Design the wall between a substation's transformer room and its medium-voltage room. Positions run from the housing's centreline, front negative; heights from the ground.

- It stands on the floor, at 119 mm. The roof slides sideways over it at 2,150 mm.
- Posts at front and rear offer flat flanges from ±1,100 mm outward. They have M5 threads at ±1,114 mm, 170, 1,100 and 2,030 mm high. Their windows for hinge arms begin at ±1,132 mm.
- Three 23 mm power cables cross at 269, 479 and 689 mm, 449 mm high, in grommets for 40 mm holes.
- A 25 mm conduit, held by the frame, crosses at -1,000 mm, 2,115 mm high.
- A tie of the frame lies against the wall's medium-voltage side from 2,080 mm up.
- A cable bracket is screwed on at ±430 mm, 1,200 mm high, and a mesh barrier at -1,045 mm, 510 and 1,710 mm high.
- A heater cable runs down the wall at -1,000 mm.
- It bears only cables and barrier.
- 200 a year.

A flat sheet is enough, because the posts hold both edges and the load is small. I use 2 mm galvanised steel, laser-cut with all its holes and neither folded nor painted. It measures 2,256 x 2,030 mm. In one piece, that would be 530 mm too wide for the widest stock sheet, 1,500 mm, and wider than nearly all galvanising lines can coat. So it is split at the centreline into two halves of 1,127.5 x 2,030 mm, 1 mm apart, which come from 1,250 x 2,500 mm sheets. A 60 mm strip of the same sheet covers the joint on the transformer side, with 4 mm blind rivets into each half every 100 mm, from 150 to 2,050 mm high, so that their tails stay below the frame's tie. They are set from the transformer room once both halves stand in place, because the tails wouldn't pass the tie on the way down. The program draws the wall riveted together, as one body.

Its edges lie at ±1,128 mm. They lap the post flanges by 28 mm and stay 4 mm clear of the hinge windows. The top ends at 2,149 mm, 1 mm below the sliding roof. Six 5.5 mm holes take the screws into the posts.

The cable holes are 40.3 mm, to suit the grommets. The conduit's hole is 26.2 mm: the frame already holds the conduit, so the sheet needn't line up with it exactly.

Bracket and barrier have 4.4 mm pilot holes for tapping screws, which cut their thread in the 2 mm sheet, so no nuts are needed behind it. Five pairs of 3 x 8 mm slots, 320 mm apart, take ties for the heater cable.

The model, in CadQuery:

```python
"""MV partition."""

import cadquery as cq


def span(size, middle=0):
    return middle - size / 2, middle + size / 2


def row(count, pitch, middle=0):
    return [middle + (k - (count - 1) / 2) * pitch for k in range(count)]


def grid(us, vs):
    return [(u, v) for u in us for v in vs]


CLEAR = {4: 4.5, 5: 5.5, 6: 6.6, 8: 9, 10: 11, 12: 13.5, 20: 21}  # clearance holes by thread
TAPPING_PILOT = 4.4
DEPTH = 2400
BASE_H = 120
BASE_WALL = 6
FLOOR_T = 5
BEARER_TOP = BASE_H - BASE_WALL
FLOOR = BEARER_TOP + FLOOR_T
HEAD_H = 70
HEAD_TOP = 2150
HEAD_MIDDLE = HEAD_TOP - HEAD_H / 2
PARTITION_T, PARTITION_IN = 2, 72
PARTITION_SCREW_IN, PARTITION_SCREW_ZS = 86, row(3, 930, 1100)
BARRIER_IN = 130
BARRIER_Z = 1110
BARRIER_SCREW_IN = 25
BARRIER_SCREW_ZS = span(1200)
MV_WIDTH = 900
GLAND_HOLE = 40.3
POLE_YS = row(3, 210)
TONGUE_YS = (17, 23)
TERMINATION_AXIS = 6
MV_CABLE_YS = [y + TONGUE_YS[1] + TERMINATION_AXIS for y in POLE_YS]
MV_CABLE_Z = 330
CABLE_CLEAT_SCREWS = 860
CABLE_CLEAT_Z = 1200
TIE_SLOT = (3, 8)
TIE_PITCH = 11
CONDUIT_HOLE = 25.2
CONDUIT_Y = -1000
HEATER_TIE_ZS = row(5, 320, 1140)
JOINT_GAP, JOINT_STRIP_W = 1, 60  # no stock sheet is wide enough for the wall in one piece
RIVET_HOLE = 4.2
JOINT_RIVET_YS, JOINT_RIVET_ZS = span(30), row(20, 100, 1100)  # the tails stay below the frame's tie


def partition_sheet():
    """The sheet with its fixing holes, on a workplane in its +X face with coordinates (y, z)."""
    bottom, top = FLOOR, HEAD_TOP - 1
    return (
        cq.Workplane("YZ", origin=(PARTITION_T / 2, 0, 0))
        .moveTo(0, (bottom + top) / 2)
        .rect(DEPTH - 2 * PARTITION_IN, top - bottom)
        .extrude(-PARTITION_T)
        .pushPoints(grid(span(DEPTH - 2 * PARTITION_SCREW_IN), PARTITION_SCREW_ZS))
        .hole(CLEAR[5])
        .pushPoints([(BARRIER_IN + BARRIER_SCREW_IN - DEPTH / 2, BARRIER_Z + z) for z in BARRIER_SCREW_ZS])
        .hole(TAPPING_PILOT)
        .pushPoints([(CONDUIT_Y, HEAD_MIDDLE)])
        .hole(CONDUIT_HOLE + 1)
    )


def joint_strip():
    """It covers the joint between the wall's halves, on the transformer side."""
    bottom, top = FLOOR, HEAD_TOP - 1
    return (
        cq.Workplane("YZ", origin=(-PARTITION_T / 2, 0, 0))
        .moveTo(0, (bottom + top) / 2)
        .rect(JOINT_STRIP_W, top - bottom)
        .extrude(-PARTITION_T)
    )


result = (
    partition_sheet()
    .pushPoints([(MV_WIDTH / 2 + y, FLOOR + MV_CABLE_Z) for y in MV_CABLE_YS])
    .hole(GLAND_HOLE)
    .pushPoints(grid(span(CABLE_CLEAT_SCREWS), [CABLE_CLEAT_Z]))
    .hole(TAPPING_PILOT)
    # Two slots at each height take a cable tie
    .pushPoints(grid(span(TIE_PITCH, CONDUIT_Y), HEATER_TIE_ZS))
    .rect(*TIE_SLOT)
    .cutBlind(-PARTITION_T)
    # The joint parts the sheet into two halves, drawn here with the strip riveted on
    .pushPoints([(0, HEAD_TOP / 2)])
    .rect(JOINT_GAP, HEAD_TOP)
    .cutBlind(-PARTITION_T)
    .union(joint_strip())
    .pushPoints(grid(JOINT_RIVET_YS, JOINT_RIVET_ZS))
    .hole(RIVET_HOLE)
)
```
